Inside a lab robot's tower a vertical lead screw lifts the arm. Design the part that steadies the screw's upper end and carries its motor. Make 400 a year.

Datum: screw axis and the underside of the upper bearing, mm.
- Bearing 608 (8 x 22 x 7, inner ring 12.5 across). It is already on the screw when this part is lowered over it, and is fixed with retaining compound.
- Mast: an upright aluminium angle whose inner faces lie at x = -27 and y = 32. M4 screws come through the second at x = -7 and 24, 5 above datum.
- NEMA 17 motor on 40 mm spacers above, M3 threads on a 31 square, held by M3 x 50 cap screws from below; its threads are 4.5 deep.
- Moving parts pass at x = 40 and at y = -26.
- At the top of its travel the arm pushes up on a bumper, 10 across, at (24, 0) with 78 N.

The screw must stand parallel to the mast, so the bearing's seat, the motor's holes and the two faces that lie against the mast are milled in one set-up from aluminium.

The thickness follows from the bearing: a seat 7 mm deep and a 3 mm lip above it make 10 mm. That also leaves 3 mm of metal on either side of the M4 threads in the edge. The seat is 22.02 mm, so the bearing slides in and no pressing force passes its balls. The lip's 16 mm hole clears the inner ring.

Counterbores 4 mm deep leave 6 mm under the motor screws' heads. With the 40 mm spacers, 4 mm of each screw enters the motor.

The bumper's 78 N acts 32 mm from the screwed face, and the screws lie 5 mm from its upper edge. The screw in line with the bumper takes nearly all of 78 x 32 / 5 = 500 N, about 57 MPa in an M4. The plate measures 58 x 56 mm and stays clear of the moving parts.

The model, in CadQuery:

```python
"""Top plate. The origin lies on the lead screw's axis."""

import cadquery as cq

SLIP = 0.02
SMALL_BEARING = (8, 12.5, 22, 7)
RELIEF_D = 16  # behind a 608, clear of its inner ring
SMALL_SEAT_D = SMALL_BEARING[2] + SLIP  # the 608s are pressed on the lead screw first; their outer rings then slide in, with retaining compound
MOTOR_PITCH = 31
MAST = (140, 60, 8)
MAST_X = -68
MAST_Y = 40
WEB_X, WEB_Y = MAST_X + MAST[2], MAST_Y - MAST[2]  # its inner faces
SCREW_X = -33
TOP_T = 10
TOP_X = -2
TOP_Y = -24
TOP_XS = (-40, -9)
PITCH, CLEAR = {2: 0.4, 2.5: 0.45, 3: 0.5, 4: 0.7, 5: 0.8}, {2: 2.4, 2.5: 2.9, 3: 3.4, 4: 4.5}
COUNTERBORE_D, COUNTERBORE_H = 6, 4  # for M3 cap screws


def tap(points, plane, d, depth):
    """Blind threads, with the core hole two pitches deeper."""
    threads = cq.Workplane(plane).pushPoints(points).circle(d / 2).extrude(depth)
    cores = cq.Workplane(plane).pushPoints(points).circle((d - PITCH[d]) / 2).extrude(depth + 2 * PITCH[d])
    return threads.union(cores)


plate = (
    cq.Workplane("XY")
    .box(TOP_X - WEB_X, WEB_Y - TOP_Y, TOP_T, centered=False)
    .translate((WEB_X - SCREW_X, TOP_Y, 0))
    .edges("|Z")
    .chamfer(1.5)
    .faces("<Z")
    .workplane(origin=(0, 0, 0))
    .cboreHole(RELIEF_D, SMALL_SEAT_D, SMALL_BEARING[3])
    .faces("<Z")
    .workplane(origin=(0, 0, 0))
    .rarray(MOTOR_PITCH, MOTOR_PITCH, 2, 2)
    .cboreHole(CLEAR[3], COUNTERBORE_D, COUNTERBORE_H)
)
plate = plate.cut(
    tap([(x - SCREW_X, 0) for x in TOP_XS], cq.Plane.named("XZ", origin=(0, WEB_Y, TOP_T / 2)), 4, 10)
)

result = plate
```
